- Closes the left side of a pocket through a pool cleaner's body and steadies the steel weight inside.
- Datum: the weight's centre, on the body's mid-plane; rearward and up positive.
- Weight: 86 g, 31.75 mm across the body, 9.525 high, 35.5 long.
- Pocket, 37 mm out from the mid-plane: floor at -13, roof at +13; its walls close in by 0.6 degrees toward the mid-plane. Front wall from -27.4 (floor) to -11.6 (roof); rear wall, an arc of about 100 mm radius, from +9.1 to +32.8.
- On the mid-plane a ridge, 2 mm thick and 0.8 high, is free from -26 to +9 on the floor and -10 to +26 on the roof.
- The opposite cover's legs cross the mid-plane by 6 mm, at -23.5 to -8 on the floor and +8 to +23.5 on the roof.
- The body's flank lies about 28 mm out in front, 20 at the rear; finish flush.
- Carton drop: 34 N outward.
- Sun, chlorine; no screws. 40,000 yearly.

ASA stands the sun, and one moulding can be plate, spring and seat together. The plate is 1.8 mm thick, follows the flank and leaves 0.15 mm round its edge.

Two legs, 15 mm wide and 3 mm thick, run in along floor and roof, at +0.4 and -1.3 mm, clear of the opposite cover's legs. Notches near their ends straddle the ridge, with 0.2 mm of room on each side, and catch it by about 0.65 mm. The drop's 34 N spreads over 2 x 15 x 0.65 = 19.5 mm², 1.7 MPa. The ribs that hold the weight are joined to both legs and stiffen them up to 12.5 mm from the mid-plane, so only the last 13.7 mm before the catch is free. To snap in, it bends by 0.65 mm, a strain of 1.5 x 3 x 0.65 / 13.7² = 1.6%, within the nearly 2% that ASA stands once.

Two ribs, 8 mm apart, bear on the weight's side. Their notches close at 6 degrees and nip its edges by 0.03 mm, so that it doesn't rattle. Each leg's notch needs a slide in the mould. The front corner is cut back 2 mm to leave room for the gate's stub.

The part in CadQuery (millimetres):

```python
"""Left weight cover, on the -X side (left as seen from the front).
X = 0 is the body's mid-plane, +Y is rearward and +Z up; the brief's datum, the weight's centre, lies at (0, 155.3, 73)."""

import math
import cadquery as cq

DRAFT = 0.6
NIP = 0.03
WALL, CAGE_HALF, WEB_T, CELL_R = 2, 37, 2, 0.7
LOUVRE_Z, LOUVRE_PITCH = 59, 28
KEEL_HEEL, KEEL_CORNER, KEEL_TIP, KEEL_R = (44, 34.5), (199, 41), (208, 165), 102
PARTITION = [(126, 59), (143, 87)]
CATCH = 0.8
SIDE_Y = (-75, -45, -10, 30, 80, 125, 165, 215)
SIDE_X = {20: (17.5, 21.5, 24, 25, 25, 23, 19, 11), 60: (18, 23, 27.5, 30.3, 31, 27.5, 22, 12.5),
          115: (19, 25.5, 30.3, 33, 34.8, 33.2, 27.3, 14.5), 170: (20, 27, 31.8, 34.3, 35.8, 35.5, 29.8, 15),
          225: (20, 27, 32, 34.6, 36, 35.8, 30.5, 15)}
COVER_T = 1.8
COVER_GAP = 0.15
WEIGHT_NIP = 2
LEG_PAST, BARB_L = 6, 1
WEIGHT_LEGS = {"wide": 15, "thick": 3, "play": 0.2, -1: (155.7, 154)}
WEIGHT_W = 31.75
WEIGHT_H = 9.525
WEIGHT_Y = 155.3
SEAT_X, SEAT_PITCH, SEAT_T, SEAT_WEDGE = 12.5, 8, 1.5, 6
TAN_DRAFT = math.tan(math.radians(DRAFT))
WEIGHT_Z = LOUVRE_Z + LOUVRE_PITCH / 2


def cage_sides():
    """The lens that crowns the cage's flanks and the covers."""
    sections = []
    for z, row in SIDE_X.items():
        right = list(zip(row, SIDE_Y))
        left = [(-x, y) for x, y in reversed(right)]
        section = cq.Workplane("XY", origin=(0, 0, z)).spline(right).lineTo(*left[0]).spline(left).close()
        sections.append(section.val())
    return cq.Workplane(obj=cq.Solid.makeLoft(sections))


def keel_centre():
    """The centre of the keel's rounded corner, seen from the side."""
    heel, corner, tip = (cq.Vector(*p) for p in (KEEL_HEEL, KEEL_CORNER, KEEL_TIP))
    up = cq.Vector(0, 0, 1)
    a, b = up.cross(corner - heel).normalized(), up.cross(tip - corner).normalized()
    return corner + (a + b) * (KEEL_R / (1 + a.dot(b)))


def weight_cell(x):
    """The opening between two louvres, the partition and the keel, as it is at the cage's widest, drawn at x."""
    floor, roof = LOUVRE_Z + WALL / 2, LOUVRE_Z + LOUVRE_PITCH - WALL / 2
    (y0, z0), (y1, z1) = PARTITION
    front = lambda z: y0 + 1.3 + (z - z0) * (y1 - y0) / (z1 - z0)
    centre, r = keel_centre(), KEEL_R - WALL - CAGE_HALF * TAN_DRAFT
    rear = lambda z: centre.x + math.sqrt(r**2 - (z - centre.y) ** 2)
    return (
        cq.Workplane("YZ", origin=(x, 0, 0))
        .moveTo(front(floor), floor)
        .lineTo(rear(floor), floor)
        .threePointArc((rear(WEIGHT_Z), WEIGHT_Z), (rear(roof), roof))
        .lineTo(front(roof), roof)
        .close()
        .offset2D(-CELL_R)
        .offset2D(CELL_R)
    )


def cover_leg(legs):
    """A notched leg that straddles the ridge: X away from the cell's wall, Z outward from the mid-plane."""
    wall = lambda x: (CAGE_HALF - x) * TAN_DRAFT + COVER_GAP
    notch, barb, tip, wide = WEB_T / 2 + 0.2, -WEB_T / 2 - legs["play"], -LEG_PAST, legs["wide"]
    back = lambda x: wall(x) + legs["thick"] + (x - notch) * 2 * TAN_DRAFT
    flare = wide / 2 + (CAGE_HALF - tip) * TAN_DRAFT
    breadth = (
        cq.Workplane("YZ")
        .polyline([(-wide / 2, tip), (wide / 2, tip), (flare, CAGE_HALF), (-flare, CAGE_HALF)])
        .close()
        .extrude(wide, both=True)
    )
    return (
        cq.Workplane("XZ")
        .polyline([
            (wall(CAGE_HALF) + 0.1, CAGE_HALF), (wall(notch) + 0.1, notch),
            (wall(0) + CATCH - 0.1, notch), (wall(0) + CATCH - 0.1, barb),
            (wall(0), barb), (wall(0) + 0.02, -notch - BARB_L),
            (wall(0) + CATCH + 0.2, tip), (back(tip), tip), (back(CAGE_HALF), CAGE_HALF),
        ])
        .close()
        .extrude(wide, both=True)
        .intersect(breadth)
    )


side = -1

# Two ribs, notched to seat the weight
jaw = lambda x: WEIGHT_H / 2 - NIP + (WEIGHT_W / 2 - x) * math.tan(math.radians(SEAT_WEDGE))
notch = [(side * x, WEIGHT_Z + way * jaw(x)) for x, way in ((SEAT_X - 1, 1), (WEIGHT_W / 2, 1), (WEIGHT_W / 2, -1), (SEAT_X - 1, -1))]
seat = (
    cq.Workplane("YZ", origin=(side * CAGE_HALF, 0, 0))
    .pushPoints([(WEIGHT_Y + way * SEAT_PITCH / 2, WEIGHT_Z) for way in (1, -1)])
    .rect(SEAT_T, LOUVRE_PITCH - 2 * WALL - 1)
    .extrude(CAGE_HALF - SEAT_X, taper=DRAFT)
    .cut(cq.Workplane("XZ").polyline(notch).close().extrude(400, both=True))
)

# A crowned plate, flush with the cage's flank
lens = cage_sides()
cell = weight_cell(side * CAGE_HALF)
front = cell.val().BoundingBox().ymin + WEIGHT_NIP
plate = (
    cell.offset2D(-COVER_GAP)
    .extrude(CAGE_HALF - 5, taper=DRAFT)
    .cut(lens.translate((-side * COVER_T, 0, 0)))
    .union(seat)
)

# The front corner is blunt, which leaves room for the gate's stub
plate = plate.cut(cq.Workplane("XZ", origin=(0, front, 0)).rect(200, 400).extrude(100))

# The lower and the upper leg, each rooted on its louvre
leg = cover_leg(WEIGHT_LEGS)
for y, way in zip(WEIGHT_LEGS[side], (1, -1)):
    origin = (0, y, WEIGHT_Z - way * (LOUVRE_PITCH - WALL) / 2)
    root = cq.Plane(origin=origin, xDir=(0, 0, way), normal=(side, 0, 0))
    plate = plate.union(cq.Workplane(obj=leg.val().moved(cq.Location(root))))

result = plate.intersect(lens)
```
